Design the plate that joins two folding blades to a drone motor. Datum: the shaft's axis at the motor's top face. The motor has a pilot, 19.96 mm across and 3 mm high, and four M4 threads, 11 mm along the blade line and 15 mm across it from the centre.

The blades pivot on M8 bolts, 40 mm either side of the shaft. Under each blade lies a 38 mm friction washer that needs full support. A strap, 20 mm wide, ties the bolts' upper ends together, so the plate takes about half of each blade's 6 kN pull. Each blade also lifts with 185 N, centred about 0.41 m from the shaft. Depots must be able to remove the propeller as a unit, strap and all. It works wet. 4,000 a year.

The lift governs, not the pull. If nothing relieves it, 185 N × 0.41 m = 76 N m bends the plate at the shaft. There the 20 mm pilot hole leaves 20 by 11 mm of metal, which sees about 190 MPa, plus 14 MPa from the pull. I choose 7075-T6, since that load comes back with every gust and 6061 would have far less in hand.

The plate is 11 mm thick, 40 mm wide and 120 mm long, with round ends centred on the pivots. Those ends carry the whole 38 mm washer. The M8 threads use the full thickness.

The four 4.5 mm holes lie beside the strap, whose edge clears the M4 heads by 1.5 mm. A key therefore reaches them with the blades still mounted. It is a flat shape with straight holes, milled from plate and anodised.

CAD program (build123d, mm):

```python
"""Propeller hub."""

from math import atan2, cos, radians, tan
from build123d import *

PILOT_D = 20
HUB_W = 40
HUB_T = 11
HUB_BOLTS = [(x, y) for x in (-11, 11) for y in (-15, 15)]  # beside the strap, so that a propeller comes off whole
PIVOT_R = 40
Z = Vector(0, 0, 1)
CUT = Mode.SUBTRACT


def outline(points, plane=Plane.XY, grow=0):
    """A face through (u, v) or (u, v, corner radius), offset outward by grow."""
    area = sum(a[0] * b[1] - a[1] * b[0] for a, b in zip(points, [*points[1:], points[0]]))
    points = list(points) if area > 0 else list(points)[::-1]
    corners = []
    for before, here, after in zip([points[-1], *points], points, [*points[1:], points[0]]):
        a, b = (Vector(q[0] - p[0], q[1] - p[1]).normalized() for p, q in ((before, here), (here, after)))
        spot = Vector(here[0], here[1]) + (a + b).cross(Z) * (grow / (1 + a.dot(b)))
        turn = atan2(a.cross(b).Z, a.dot(b))
        if len(here) == 2 or not here[2]:
            corners.append([spot])
            continue
        radius = max(here[2] + (grow if turn > 0 else -grow), 0.6)
        lead = radius * tan(abs(turn) / 2)
        corners.append([spot - a * lead, spot + (b - a).normalized() * (radius / cos(turn / 2) - radius), spot + b * lead])
    edges = []
    for corner, following in zip(corners, [*corners[1:], corners[0]]):
        if len(corner) == 3:
            edges.append(Edge.make_three_point_arc(*corner))
        if (following[0] - corner[-1]).length > 1e-6:
            edges.append(Edge.make_line(corner[-1], following[0]))
    return Face(Wire(edges)).transform_shape(plane.reverse_transform)


def section(profile):
    """A half section (radius, z), to be revolved about z."""
    return outline(profile, Plane.XZ)


def facing(at, way):
    """The place whose z axis points along way."""
    return Plane(at, z_dir=way).location


def hole(at, along, d, depth, **more):
    return {"at": Vector(at), "along": Vector(along).normalized(), "d": d, "depth": depth, **more}


def tapped(at, along, size, depth, through=True):
    """A coarse metric thread of that depth; the drill goes on past it."""
    pitch = {3: 0.5, 4: 0.7, 5: 0.8, 6: 1, 8: 1.25}[size]
    tap_depth = depth + 2.5 * pitch * through
    return hole(at, along, round(size - pitch, 2), tap_depth + 2 * pitch + 0.3 * size, tap=size, tap_depth=tap_depth)


def drill(holes):
    """Cuts a table of holes, with the drill's point, from the part in hand."""
    tools = []
    for h in holes:
        r, depth = h["d"] / 2, h["depth"]
        point = 0 if h.get("angle") == 180 else r / tan(radians(59))
        wide = h.get("tap", h.get("ream", h["d"])) / 2
        side = [(wide, -1)]
        if sink := h.get("countersink"):
            side = [(sink / 2 + 1, -1), (wide, sink / 2 - wide)]
        if wide > r:
            side += [(wide, step := h.get("tap_depth", depth - point - 0.5)), (r, step)]
        profile = [(0, -1), *side, (r, depth - point), (0, depth)]
        tools.append(Solid.revolve(section(profile), 360, Axis.Z).moved(facing(h["at"], h["along"])))
    add(tools, mode=CUT)


HUB_HOLES = [*[hole((*at, HUB_T), -Z, 4.5, HUB_T + 2.5) for at in HUB_BOLTS], *[tapped((s * PIVOT_R, 0, HUB_T), -Z, 8, HUB_T) for s in (-1, 1)]]

with BuildPart() as hub:
    with BuildSketch():
        SlotCenterToCenter(2 * PIVOT_R, HUB_W)
        Circle(PILOT_D / 2, mode=CUT)
    extrude(amount=HUB_T)
    drill(HUB_HOLES)

result = hub.part
```
